- Bearing for a lid on the roof of a rover model; each lid has two.
- Datum: the lid's hinge axis.
- Lid: a stub of 2.6 × 3.0 mm section turns in the part through 175°, by finger. The lid's edge passes round the part at 4.2 mm from the axis.
- Roof: top face 2.2 mm below the axis, 3 mm thick, with a slot 4.6 mm long and 3.1 mm wide. The slot is partly closed from below by a wall's top edge, 5.2 mm under the axis.
- Lift: 2.5 N, when someone leans a finger on the open lid.
- The builder slips it on the stub, then fits it to the roof without glue.
- Sheet thickness may vary by 0.1 mm; rooms are dry.
- 80,000 a year.

A rectangular stub in a round hole turns on its corners. Here they are 3.97 mm across, so a bore of 4.3 mm leaves 0.33 mm of play and still turns on thicker sheet. With an outer radius of 4.0 mm the ring clears the lid's edge by 0.2 mm while the stub is centred, and has a wall of 1.85 mm. The stub can shift √(2.15² − 1.5²) − 1.3 = 0.24 mm along its 2.6 mm side, so the edge can touch the ring and rub lightly, but the lid still turns.

The circle is cut off flat at the roof's face, and a foot 3 mm long goes down through the slot. Shoulders of about 1 mm on either side stop it there. The foot is 4.7 mm wide for 4.6 mm of slot. Two slits, 2.5 mm deep and 1.2 mm either side of the middle, let its flanks give. They leave more wood under the bore than a single slit in the middle would.

The ring is laser-cut from 3 mm birch plywood. The 2.5 N of lift is held by friction alone, so the grip should be tested.

The model, in FreeCAD:

```python
"""Hinge ring."""

import math

import FreeCAD as App
import Part
from FreeCAD import Vector

T = 3.0  # sanded three-ply, gauged for each batch
KERF = 0.15  # a slit is one pass of the beam; measured for each batch, because it sets every press fit
GRIP = 0.1  # a tab is this much wider than its notch or hole
TIP_R = 0.7
SIDES = (1, -1)  # either side of the foot's middle
HINGE_RISE = 2.2  # height of the axis above the roof, so that the lid's hinged edge swings clear
RING_R = 4.0
RING_BORE = 4.3
RING_FOOT, RING_SLIT = 4.6, (1.2, 2.5)  # place and depth of the two slits that let the foot's flanks give


def extruded(*edges):
    """A plate of the sheet's thickness, inside a closed outline."""
    return Part.Face(Part.Wire(list(edges))).extrude(Vector(0, 0, T))


def slit(x, top, bottom):
    """The track of the beam, one kerf wide, with a round upper end."""
    r = KERF / 2
    end = Part.Arc(Vector(x - r, top, 0), Vector(x, top + r, 0), Vector(x + r, top, 0))
    sides = Part.makePolygon([
        Vector(x + r, top, 0),
        Vector(x + r, bottom, 0),
        Vector(x - r, bottom, 0),
        Vector(x - r, top, 0),
    ])
    return extruded(end.toShape(), *sides.Edges)


# Round head, cut off flat at the roof
half_chord = math.sqrt(RING_R**2 - HINGE_RISE**2)
left = Vector(-half_chord, -HINGE_RISE, 0)
right = Vector(half_chord, -HINGE_RISE, 0)
head = extruded(
    Part.Arc(right, Vector(0, RING_R, 0), left).toShape(),
    Part.LineSegment(left, right).toShape(),
)

# Foot, with its two lower corners rounded
foot_width = RING_FOOT + GRIP
foot_bottom = -HINGE_RISE - T
foot = Part.makeBox(foot_width, T, T, Vector(-foot_width / 2, foot_bottom, 0))
tips = [
    e for e in foot.Edges
    if abs(e.CenterOfMass.y - foot_bottom) < 1e-4 and abs(e.CenterOfMass.z - T / 2) < 1e-4
]
foot = foot.makeFillet(TIP_R, tips)

part = head.fuse(foot).removeSplitter()
for side in SIDES:
    part = part.cut(slit(side * RING_SLIT[0], foot_bottom + RING_SLIT[1], foot_bottom - 1))
part = part.cut(Part.makeCylinder(RING_BORE / 2, T))

result = part
Part.show(result)
```
